- First bladed disc of a turbomolecular pump: it catches gas from the chamber and drives it on. The pump must take in at least 180 l/s of nitrogen.
- Datum: the disc's inlet face, against a shaft head 46 mm across.
- Shaft seat: aluminium 7075, 24.080 to 24.101 mm across. The disc must grip it at full speed.
- The next disc bears on the hub 13 mm from the datum.
- Fixed ring round the blades: 104 mm bore. A safety bearing limits sideways movement to 0.15 mm.
- Fixed vanes fill the space from 7.8 to 12 mm, with a 35.2 mm bore round the hub.
- Speed 60,000 rpm, clockwise seen from the chamber, continuous, up to 90 °C, in high vacuum.
- 1,500 discs a year.

At 60,000 rpm strength for weight decides, so the disc is 7075-T6. An even blade from 23 to 51.5 mm radius bears ρω²(r₂² − r₁²)/2 = 118 MPa at its root. This one widens a little outward and bears about 125 MPa, a quarter of yield.

The 103 mm diameter gives 324 m/s at the tips and leaves 0.5 mm to the ring. Blades start at 46 mm, level with the shaft head, for the largest open area.

There are 24 blades, 7 mm high, at 35° at the tip and steeper toward the root. They thin from 0.8 to 0.6 mm. Gaps between them stay open to the chamber, so molecules get in. The twist calls for five-axis milling; the narrowest passage, 4.3 mm at the root, admits a 4 mm ball cutter.

A 34 mm hub carries on to 13 mm and spaces the next disc, clearing the vanes by 0.6 mm. The 24 H7 bore gives 0.059 to 0.101 mm of shrink.

The part in build123d (millimetres):

```python
"""Inlet rotor disc."""

from collections import namedtuple
from math import hypot, radians, tan
from build123d import *

EDGE = 0.5  # usual chamfer
Stage = namedtuple("Stage", "count pitch root_d blades height angle thick vanes vane_angle")
INLET = Stage(count=1, pitch=13, root_d=46, blades=24, height=7, angle=35, thick=0.8, vanes=34, vane_angle=32)
ROTOR_D = 103
DISC_BORE = 24
DISC_HUB_D = 34
BLADE_TAPER, BLADE_EDGE = 0.2, 0.2


def turned(outside, inside=None):
    """The solid of revolution between two contours."""
    corners = outside + (inside or [(0, outside[0][1]), (0, outside[-1][1])])[::-1]
    with BuildPart() as body:
        with BuildSketch(Plane.XZ) as section:
            Polygon(*[(d / 2, z) for d, z, *_ in corners], align=None)
            for d, z, size in (c for c in corners if len(c) == 3):
                chamfer(section.vertices().sort_by_distance((d / 2, z, 0))[0], size)
        revolve(axis=Axis.Z)
    return body.part


def ring(d, bore, length, edge=None):
    broken = (edge,) if edge else ()
    return turned(*[[(size, 0, *broken), (size, length, *broken)] for size in (d, bore)])


def disc_contours(stage):
    return ([(ROTOR_D, 0), (ROTOR_D, stage.height), (DISC_HUB_D, stage.height), (DISC_HUB_D, stage.pitch, 0.3)],
            [(DISC_BORE, 0, EDGE), (DISC_BORE, stage.pitch, EDGE)])


stage = INLET

with BuildPart() as blade:
    for radius, thick in ((stage.root_d / 2 - 1, stage.thick), (ROTOR_D / 2 + EDGE, stage.thick - BLADE_TAPER)):
        run = stage.height / tan(radians(stage.angle)) * radius / (ROTOR_D / 2)
        land = thick * hypot(run, stage.height) / stage.height
        blunt = BLADE_EDGE * run / stage.height
        with BuildSketch(Plane.YZ.offset(radius)):
            Polygon((run, 0), (run + land - blunt, 0), (run + land - blunt, BLADE_EDGE), (land, stage.height),
                    (blunt, stage.height), (blunt, stage.height - BLADE_EDGE), align=(Align.CENTER, Align.MIN))
    loft(ruled=True)
    Cylinder(ROTOR_D / 2, 4 * stage.height, rotation=(0, 0, 180), mode=Mode.INTERSECT)
with BuildPart() as disc:
    add(turned(*disc_contours(stage)))
    add(ring(ROTOR_D, stage.root_d, stage.height), mode=Mode.SUBTRACT)
    with PolarLocations(0, stage.blades, 180 / stage.blades):
        add(blade.part)

result = disc.part
```
